Each of the two jaws of a bag gripper swings about one of these, so 800 are needed a year. Measured from the middle of the gripper, bronze bushes with a 25.06 mm bore carry it from 261 to 286 mm on both sides, in frame bars whose outer faces are at 290 mm; nothing may stick out beyond those. Two stainless jaw arms, 10 mm thick with 25.3 mm holes, are fixed to it at ±160 mm, and a collar just inside each bush keeps it from sliding. An air cylinder works the jaw from one side only and pushes or pulls with up to 1.2 kN in a plane 190 mm from the middle. Bag dust and washing down are part of the job.

Bushes and arms ask for a plain 25 mm round, so the question is whether one is strong enough with the cylinder pulling near one end. The bushes' centres are 547 mm apart, and the nearer one takes 0.85 x 1.2 = 1.02 kN. At the jaw arm, 113.5 mm further in, that bends the shaft with 116 N m. A solid 25 mm bar has a modulus of 1,534 mm³, so the stress is 76 MPa, well under what 304 yields at.

Stainless suits the washing, and it welds to the stainless arms without a coating to burn off.

Bright bar comes straight and smooth enough to run in bronze as it is, so the shaft is sawn to length and its diameter is left as it comes. At 578 mm it fills both bushes and ends 1 mm inside the frame's outer faces.

Left as sawn, its ends would keep a sharp edge and burr, which would score the bushes on the way in, as these leave only 0.03 mm a side. So both ends have a chamfer of 1 mm at 45°; the full diameter still reaches 2 mm past each bush.

The part in CadQuery (millimetres):

```python
"""Jaw shaft."""

import cadquery as cq

LEAD = 1  # chamfer on the ends, which go in through the bushes
FRAME_X = 290
JAW_SHAFT = 25


def round_bar(length, d, edge=0):
    bar = cq.Workplane("YZ").circle(d / 2).extrude(length / 2, both=True)
    if edge:
        bar = bar.faces("<X or >X").edges().chamfer(edge)
    return bar


JAW_AXLE = (2 * FRAME_X - 2, JAW_SHAFT)

result = round_bar(*JAW_AXLE, edge=LEAD)
```
